Two finned lanes of a windowed cold plate, separated by a rib, are fed from one slanted seam. This piece fills the space between seam and lanes and must send the coolant straight into both.

Datum: centre of the rib's half-round end, radius 10.5 mm; the rib runs off towards -x. Side walls are at y = 55.75 and y = -69. The lanes' own fins begin at x = -8.5 and continue towards -x. The seam, where fins running along y end, is a line from (11.3, 55.75) to (33.5, -69). Above the floor there are 4 mm to the window.

The full 1.4 l/min passes, at up to 60 °C, and the aluminium floor is heated. The piece is to be brazed in before the window goes on. Yearly need: 30.

One mat can serve both lanes if it is notched round the rib's end, which saves a second piece.

It is offset-strip fin, folded from 0.2 mm 3003 aluminium so that it brazes to the floor. Walls are 2.5 mm apart, strips 2.5 mm long, and the height is 3.8 mm, clear of the window by 0.2. Fifty walls make 122.7 mm and leave 1.0 at each side wall; one more wall would not go in.

The folded blank is 18 strips, 45 mm, long. Its slanted edge leaves 19.0 mm of fin on the short side and 40.8 on the long side. The notch has a radius of 11, half a millimetre clear of the rib. Between its nose and the slanted edge, 9.7 mm remain and hold the two halves together.

Notch and mitre are milled with the fins filled with soluble wax, which is washed out before brazing.

The model, in FreeCAD:

```python
"""Lower end mat.

Drawn as folded, standing on z = 0: x runs to the brief's -y and y to its +x, and the brief's datum is at (54.625, 8).
"""

import FreeCAD as App
import Part
from FreeCAD import Vector

PITCH_X, PITCH_Y = 25, 26.5
RIM_X, RIM_Y = 7.5 * PITCH_X, 5 * PITCH_Y
ARM_Y = 0.5 * PITCH_Y
LOWER_Y = -2 * PITCH_Y
ROW_START, ROW_END = -4.5 * PITCH_X, 5.5 * PITCH_X
LAND = 10.5  # from a bolt line to the coolant
OPEN_X, OPEN_Y = RIM_X - LAND, RIM_Y - LAND
POCKET_DEPTH = 4
FIN_PITCH, STRIP_L = 2.5, 2.5
FIN_T, FIN_H = 0.2, POCKET_DEPTH - 0.2
MAT_GAP = 0.5  # to the walls and between mats
LOWER_SEAM = 129
MITRE_TIP = 6  # what the mitres leave of the turning mat at the corners
LOWER_END_MAT = (50, 18)  # as folded, before it is trimmed
TURNING_MAT = (12, 75)


def mat_width(mat):
    return (mat[0] - 1) * FIN_PITCH


def in_lane(mat, x, low, high):
    """Lays a mat from x on to the right, midway between two bolt lines."""
    return x, (low + high + mat_width(mat)) / 2


TURN_X = OPEN_X - MAT_GAP - FIN_T - mat_width(TURNING_MAT)
LOWER_END_AT = in_lane(LOWER_END_MAT, LOWER_SEAM + MAT_GAP, -RIM_Y, ARM_Y)


def rib(land=LAND):
    """A round-ended strip along the lower row of bolts."""
    z = -2 * FIN_H
    low, high = LOWER_Y - land, LOWER_Y + land
    outline = Part.Wire([
        Part.LineSegment(Vector(ROW_START, low, z), Vector(ROW_END, low, z)).toShape(),
        Part.Arc(Vector(ROW_END, low, z), Vector(ROW_END + land, LOWER_Y, z), Vector(ROW_END, high, z)).toShape(),
        Part.LineSegment(Vector(ROW_END, high, z), Vector(ROW_START, high, z)).toShape(),
        Part.Arc(Vector(ROW_START, high, z), Vector(ROW_START - land, LOWER_Y, z), Vector(ROW_START, low, z)).toShape(),
    ])
    return Part.Face(outline).extrude(Vector(0, 0, 4 * FIN_H))


def fin_strip(walls, shift):
    """One row of folds, across x."""
    first = -1 if shift else 0
    gaps = [
        Part.makeBox(FIN_PITCH - FIN_T, STRIP_L, FIN_H - FIN_T,
                     Vector(shift + i * FIN_PITCH + FIN_T / 2, 0, FIN_T if i % 2 else 0))
        for i in range(first, walls - 1)
    ]
    strip = Part.makeBox((walls - 1) * FIN_PITCH + FIN_T, STRIP_L, FIN_H, Vector(-FIN_T / 2, 0, 0))
    return strip.cut(gaps).Solids[0]


def fin_mat(walls, strips):
    """Channels along y; every second row stands half a pitch aside."""
    folds = fin_strip(walls, 0), fin_strip(walls, FIN_PITCH / 2)
    first, *others = [folds[j % 2].translated(Vector(0, j * STRIP_L, 0)) for j in range(strips)]
    return first.multiFuse(others).removeSplitter()


def turning_zone(gap=0):
    """Between the two mitres, from the divider's end to the right-hand corners."""
    root, tip = TURN_X - gap, OPEN_X - MITRE_TIP - gap
    corners = [(root, ARM_Y + LAND), (root, ARM_Y - LAND), (tip, -OPEN_Y), (OPEN_X, -OPEN_Y),
               (OPEN_X, OPEN_Y), (tip, OPEN_Y)]
    outline = Part.makePolygon([Vector(x, y, -2 * FIN_H) for x, y in corners + corners[:1]])
    return Part.Face(outline).extrude(Vector(0, 0, 4 * FIN_H))


def in_mat(tool, place):
    """Takes a tool from the plate's coordinates to those of an end mat."""
    x, y = place
    return tool.translated(Vector(-x, -y, 0)).rotated(Vector(0, 0, 0), Vector(0, 0, 1), 90)


# notched round the rib, and mitred
mat = (
    fin_mat(*LOWER_END_MAT)
    .cut(in_mat(rib(LAND + MAT_GAP), LOWER_END_AT))
    .cut(in_mat(turning_zone(MAT_GAP), LOWER_END_AT))
)

result = max(mat.Solids, key=lambda s: s.Volume)
Part.show(result)
```
